Job: close the open side of a toy grabber's lower jaw, trap its rubber pad and stay clear of the other jaw. Datum: the jaws' pivot axis, x toward the handle, finger toward +y, z from the joint into this half.

The jaw's main half has the same finger outline, 7.5 mm thick, and sends 2.2 × 8 mm screws across at (−1.5, 24.5) and (−28.5, 54.5), 5 mm deep. Round each screw it has a socket, 4.6 mm across and 1.2 mm deep. The upper jaw's hub, 31 mm across, turns about the datum in this half's layer. A steel link's eye swings out to 16.3 mm from the pivot, below z = 1.6, between 45° and 99° from x. With the jaw open, the head's front face is at x = 8.

The pad is 8.5 mm wide and 2 mm thick. Its face centre is at (−51.3, 45.4), turned 41.5°. Its stem is 3 × 6 mm, set 1.2 mm from the pad's middle toward the pivot, and its foot fills 5.7 mm of this half's depth. It presses with up to 38 N and must withstand a 67 N pull. Toy for indoor use, 200,000 a year.

It has to match a moulded jaw in colour and outline, so it is an ABS moulding, hollow toward the joint, with 1.6 mm outer walls.

Where the upper jaw's hub turns, the plan is cut back to a 16.6 mm radius, which leaves a 1.1 mm gap. The link's eye comes within 0.3 mm of that edge, too little once play is added. The wall is therefore relieved to 17.2 mm, but only between the two angles and 3.5 mm high. The eye gets 0.9 mm of room, a 1.1 mm wall remains beside it, and the relief opens toward the joint, so the tool's core can form it.

Both screws thread into bosses here. Their tips stand 1.2 mm past the joint and locate the other half. Ribs through the bosses tie them to the walls.

Half of the pad's stem slot is in the tip wall. The foot behind it is wider than the slot, so the pull loads the wall as well as the glue.

The model, in CadQuery:

```python
"""Lower jaw cover."""

from math import acos, atan2, cos, degrees, hypot, radians, sin, tan
import cadquery as cq

SLIGHT_DRAFT = 1
RIB_DRAFT = 0.5
SHUT_OFF_DRAFT = 3
WALL, RIB, TIE = 1.7, 1, 2.6
RUN, FLOAT = 0.2, 0.3  # play of guided and of free moulded faces
BREAK = 0.5  # radius of a broken edge
SCREW_D, SCREW_PILOT = 2.2, 1.75
SPIGOT, LEAD_IN = 1.2, 0.3
HEAD_FRONT = 8
JAW_HALF, JAW_EDGE = 7.5, 1
JAW_SWING = 41.5
HUB_R, HUB_GAP = 15.5, 1.1
JAW_BACK = [(HEAD_FRONT - FLOAT, 8, 0), (HEAD_FRONT - FLOAT, 19, 10), (3, 46.5, 2.5), (-28, 60, 2.5)]
JAW_NOTCH = [(-12, 14, 0), (-7, 8, 0)]
THROAT, THROAT_R = (-29.5, 29), 21
JAW_SCREWS = [(-1.5, 24.5), (-28.5, 54.5)]
PAD_R = 68.5
PAD_WIDE = 8.5
PAD_THICK = 2
JAW_WALL, HOLLOW_WALL, JAW_TIE_LONG = 1.6, 1.7, 22
STEM_WIDE = 3
STEM_HIGH = 6
STEM_SHIFT = 1.2
LINK_OPENING = (45, 99, 3.5)
CRANK_R = 12
LARGE_EYE = 4.3
EYE_ROOM = 0.9  # between the link's eye and this jaw's wall, before the play of the moving parts is taken off
EYE_PATH_R = CRANK_R + LARGE_EYE + EYE_ROOM


def drafted(low, top, high):
    """A prism between two outlines of (point, centre of the arc that starts there or None)."""
    up = cq.Vector(0, 0, high)
    sides = []
    for (a, centre), (b, _), (c, _), (d, _) in zip(low, low[1:] + low[:1], top, top[1:] + top[:1]):
        if centre is None:
            sides.append(cq.Face.makeFromWires(cq.Wire.makePolygon([a, b, d + up, c + up], close=True)))
        else:
            profile = cq.Face.makeFromWires(cq.Wire.makePolygon([centre, a, c + up, centre + up], close=True))
            axis = (a - centre).cross(b - centre).normalized()
            angle = degrees((a - centre).getAngle(b - centre))
            wedge = cq.Solid.revolve(profile, angle, centre, centre + axis)
            sides += [f for f in wedge.Faces() if f.geomType() == "CONE"]
    caps = []
    for z in (0, high):
        edges = [e for f in sides for e in f.Edges() if abs(e.Center().z - z) < 1e-4]
        caps.append(cq.Face.makeFromWires(cq.Wire.assembleEdges(edges)))
    return cq.Workplane(obj=cq.Solid.makeSolid(cq.Shell.makeShell(sides + caps)))


def turned(*profile):
    """A round body on the z axis through (radius, z)."""
    points = [(0, profile[0][1]), *profile, (0, profile[-1][1])]
    return cq.Workplane("XZ").polyline(points).close().revolve(360, (0, 0, 0), (0, 1, 0))


def lean(height):
    return abs(height) * tan(radians(RIB_DRAFT))


def pilot_boss(top):
    """The boss that takes a screw's thread; its tip stands past the parting and locates the other shell."""
    r, root = SCREW_D, top - WALL / 2
    return turned((r - LEAD_IN, -SPIGOT), (r, LEAD_IN - SPIGOT), (r, 0), (r + lean(root), root))


def pilot_hole(top):
    r, floor = SCREW_PILOT / 2, top - WALL
    return turned((r + LEAD_IN, -SPIGOT), (r, LEAD_IN - SPIGOT), (r - lean(floor + SPIGOT), floor))


def tie(at, angle, long, wide, top):
    """A rib through a boss, which joins it to the walls on either side."""
    tip, root = wide / 2, wide / 2 + lean(top)
    return (
        cq.Workplane("YZ")
        .polyline([(-tip, 0), (tip, 0), (root, top), (-root, top)])
        .close()
        .extrude(long / 2, both=True)
        .rotate((0, 0, 0), (0, 0, 1), angle)
        .translate((*at, 0))
    )


def at_pad(along, depth):
    """A point of the open jaw: along its pad's face away from the pivot, and behind that face."""
    r, a = PAD_R + along, radians(JAW_SWING)
    return -r * cos(a) + depth * sin(a), r * sin(a) + depth * cos(a)


def on_throat(point, way, inset=0):
    """Where a straight edge from the point blends into the jaw's round throat."""
    x, y = point[0] - THROAT[0], point[1] - THROAT[1]
    a = atan2(y, x) + way * acos(THROAT_R / hypot(x, y))
    r = THROAT_R + inset
    return THROAT[0] + r * cos(a), THROAT[1] + r * sin(a), 0


def inward(start, end):
    """The normal of a straight edge, toward the inside of the finger."""
    x, y = end[0] - start[0], end[1] - start[1]
    return cq.Vector(-y, x, 0).normalized()


def finger(inset):
    """The finger's outline, moved inward by the inset."""
    tip = [(*at_pad(way * PAD_WIDE / 2, PAD_THICK), 0) for way in (1, -1)]
    corners = [on_throat(JAW_NOTCH[0], 1), *JAW_NOTCH, *JAW_BACK, *tip, on_throat(tip[1], -1)]
    outline = [(cq.Vector(*on_throat(JAW_NOTCH[0], 1, inset)), None)]
    for before, corner, after in zip(corners, corners[1:], corners[2:]):
        x, y, radius = corner
        n1, n2 = inward(before, corner), inward(corner, after)
        mitre = (n1 + n2) * (1 / (1 + n1.dot(n2)))
        if radius:
            centre = cq.Vector(x, y, 0) + mitre * radius
            outline.append((centre - n1 * (radius - inset), centre))
            outline.append((centre - n2 * (radius - inset), None))
        else:
            outline.append((cq.Vector(x, y, 0) + mitre * inset, None))
    outline.append((cq.Vector(*on_throat(tip[1], -1, inset)), cq.Vector(*THROAT, 0)))
    return outline


def jaw_body(inset, high, opening_r, edge):
    """The drafted finger with the hollow for the other jaw's hub and a rounded upper edge."""
    slope = high * tan(radians(SLIGHT_DRAFT))
    opening = turned((opening_r, 0), (opening_r + slope, high))
    return drafted(finger(inset), finger(inset + slope), high).cut(opening).faces(">Z").edges().fillet(edge)


def jaw_shell():
    """Half of a jaw, with the screws' threads and the hollow in which the other jaw's hub turns."""
    skin = jaw_body(0, JAW_HALF, HUB_R + HUB_GAP, JAW_EDGE)

    root, knuckle = JAW_SCREWS
    room = (
        jaw_body(JAW_WALL, JAW_HALF - JAW_WALL, HUB_R + HUB_GAP + HOLLOW_WALL, JAW_WALL / 4)
        .cut(tie(root, 0, JAW_TIE_LONG, RIB, JAW_HALF))
        .cut(tie(knuckle, 90, JAW_TIE_LONG, TIE, JAW_HALF))
    )

    through = PAD_THICK + JAW_WALL + BREAK
    corners = [
        at_pad(way * (STEM_WIDE + RUN) / 2 - STEM_SHIFT, depth)
        for way, depth in ((1, 0), (1, through), (-1, through), (-1, 0))
    ]
    stem = cq.Workplane("XY").polyline(corners).close().extrude((STEM_HIGH + RUN) / 2)

    shell = skin.cut(room).cut(stem)
    for x, y in JAW_SCREWS:
        shell = shell.union(pilot_boss(JAW_HALF).translate((x, y, 0)))
    for x, y in JAW_SCREWS:
        shell = shell.cut(pilot_hole(JAW_HALF).translate((x, y, 0)))
    return shell


def eye_relief():
    """Room in a cover's hollow for the eye of the other jaw's link."""
    first, last, high = LINK_OPENING
    slope = high * tan(radians(SHUT_OFF_DRAFT))
    reach = 2 * EYE_PATH_R
    ends = [cq.Vector(reach * cos(radians(a)), reach * sin(radians(a)), 0) for a in (first, last)]
    sector = cq.Face.makeFromWires(cq.Wire.makePolygon([cq.Vector(0, 0, 0), *ends], close=True))
    # leaning along the sector's middle gives both of its sides their draft
    middle, shift = radians((first + last) / 2), slope / sin(radians((last - first) / 2))
    wedge = cq.Solid.extrudeLinear(sector, cq.Vector(shift * cos(middle), shift * sin(middle), high))
    return turned((EYE_PATH_R, 0), (EYE_PATH_R - slope, high)).intersect(cq.Workplane(obj=wedge))


result = jaw_shell().cut(eye_relief())
```
